- Takes up the play in a hand-set vertical dovetail slide that carries a measuring head over 110 mm.
- Lies between two parallel aluminium flanks 5.3 mm apart, one fixed and one sliding. Both stand at 60° to the floor of the slot, which is 18 mm deep.
- The fixed block is 136 mm tall. Datum: its mid-height.
- Three M5 set screws with flat tips come through the fixed flank at −40, 0 and +40 mm, 8 mm below the slot's mouth. They run parallel to the floor, so 30° off square to the flank. They set the play and must stop the gib from travelling with the slide.
- When the slide is clamped, about 1.2 kN presses on the running face. At the top of the stroke it is roughly twice as much, and the slide covers only 79 mm of the face. The sliding flank ends 16.5 mm below the slot's mouth.
- Greased once a year; clean laboratory.
- 40 a year.

The gib must slide well on little grease and be held by nothing but three screw tips. Brass C360 runs well against anodised aluminium and mills easily.

A plain strip 5 mm thick leaves 0.3 mm for adjustment. It is 17 mm wide: tilted at 60° it takes 17 x 0.866 + 5 x 0.5 = 17.2 mm of the 18 mm slot. It runs the full 136 mm, so the slide is guided wherever it overlaps the block. Clamped at the top of the stroke, the face touches the sliding flank over 15.7 mm of its width, less three grease grooves of 50 mm² each, and carries about 2400/(79 x 15.7 - 3 x 50) = 2.2 MPa, which is little for brass.

The screws arrive at a slant and would skid on a flat back. Each therefore enters a 5.1 mm blind pocket with its floor square to the screw, which also keeps the strip from travelling. At least 1.5 mm of brass remains under each pocket, even where a grease groove crosses the middle one.

Five slanting grooves, 2.5 wide and 0.5 deep, hold grease on the running face. They end inside its edges, so the grease is not wiped straight out.

The part in build123d (millimetres):

```python
"""Gib. z = 0 is the running face; x runs up the slide from the block's mid-height, y toward the slot's floor.

SLIDE_Z, DOVETAIL_Y, GIB_SCREW_TIP and GIB_SCREW_Z are places in the whole machine, with z up from the bench; OIL_GROOVES are places along the gib's x.
"""

from build123d import *

RIGHT = (1, 0, 0)
LEFT = (-1, 0, 0)
BACK = (0, 1, 0)
UP = (0, 0, 1)
EDGE = 0.5  # depth of the grease grooves
SLIDE_Z = (514, 650)
DOVETAIL_NECK = 60
DOVETAIL_Y = (162, 180)
DOVETAIL_ANGLE = 60
GIB_T, GIB_W, GIB_MIDDLE = 5, 17, 11.8  # its middle lies so far down the flank from the slot's mouth
GIB_SCREW_TIP = (-38.5, 170)
GIB_SCREW_Z = (542, 582, 622)
GIB_SCREW_L = 25
OIL_GROOVES, OIL_GROOVE_W = (-48, -24, 0, 24, 48), 2.5


def facing(point, z_way, x_way=None):
    """A place whose z points along z_way."""
    return Plane(point, x_dir=x_way or (BACK if z_way[0] else RIGHT), z_dir=z_way).location


def both(half):
    return -half, half


def size(span):
    return span[1] - span[0]


GIB_AT = Pos(-DOVETAIL_NECK / 2, DOVETAIL_Y[0], sum(SLIDE_Z) / 2) * Rot(0, 0, 90 - DOVETAIL_ANGLE) * facing((0, GIB_MIDDLE, 0), LEFT, UP)
GIB_SCREWS = [facing((GIB_SCREW_TIP[0] - GIB_SCREW_L, GIB_SCREW_TIP[1], z), LEFT) for z in GIB_SCREW_Z]
CUT = Mode.SUBTRACT
ON_END = (Align.CENTER, Align.CENTER, Align.MIN)


def across(axis, at):
    return {"X": Plane.YZ.offset(at), "Y": Plane.XZ.offset(-at), "Z": Plane.XY.offset(at)}[axis]


def pad(sketch, axis, span, mode=Mode.ADD, place=Location()):
    """Extrudes a sketch along an axis."""
    way = (Rot(*place.orientation) * Pos({"X": RIGHT, "Y": BACK, "Z": UP}[axis])).position
    extrude(place * (across(axis, min(span)) * sketch), abs(size(span)), dir=way, mode=mode)


def outline(*corners):
    """A polygon; a third number rounds that corner."""
    with BuildSketch() as sketch:
        with BuildLine():
            Polyline([corner[:2] for corner in corners], close=True)
        make_face()
        for u, v, *radius in corners:
            if any(radius):
                fillet(sketch.vertices().sort_by_distance((u, v, 0))[0], radius[0])
    return sketch.sketch


def oblong(u, v, r=0):
    return outline((u[0], v[0], r), (u[1], v[0], r), (u[1], v[1], r), (u[0], v[1], r))


def slot(start, end, width):
    with BuildSketch() as sketch:
        SlotCenterPoint((Vector(start) + Vector(end)) / 2, end, width)
    return sketch.sketch


def block(x, y, z, r=0, axis="Z", mode=Mode.ADD, place=Location()):
    """A box between three spans, with the edges along the axis rounded."""
    u, v, span = {"X": (y, z, x), "Y": (x, z, y), "Z": (x, y, z)}[axis]
    pad(oblong(u, v, r), axis, span, mode, place)


def holes(d, span, places, piece=Location()):
    """Round holes along the z of each place, in the piece that lies at `piece`."""
    with Locations([piece.inverse() * place * Pos(0, 0, span[0]) for place in places]):
        Cylinder(d / 2, size(span), align=ON_END, mode=CUT)


with BuildPart() as gib:
    block(both(size(SLIDE_Z) / 2), both(GIB_W / 2), (0, GIB_T))
    for x in OIL_GROOVES:
        pad(slot((x - 8, -4), (x + 8, 4), OIL_GROOVE_W), "Z", (0, EDGE), CUT)
    holes(5.1, (-GIB_SCREW_L, 0), GIB_SCREWS, GIB_AT)

result = gib.part
```
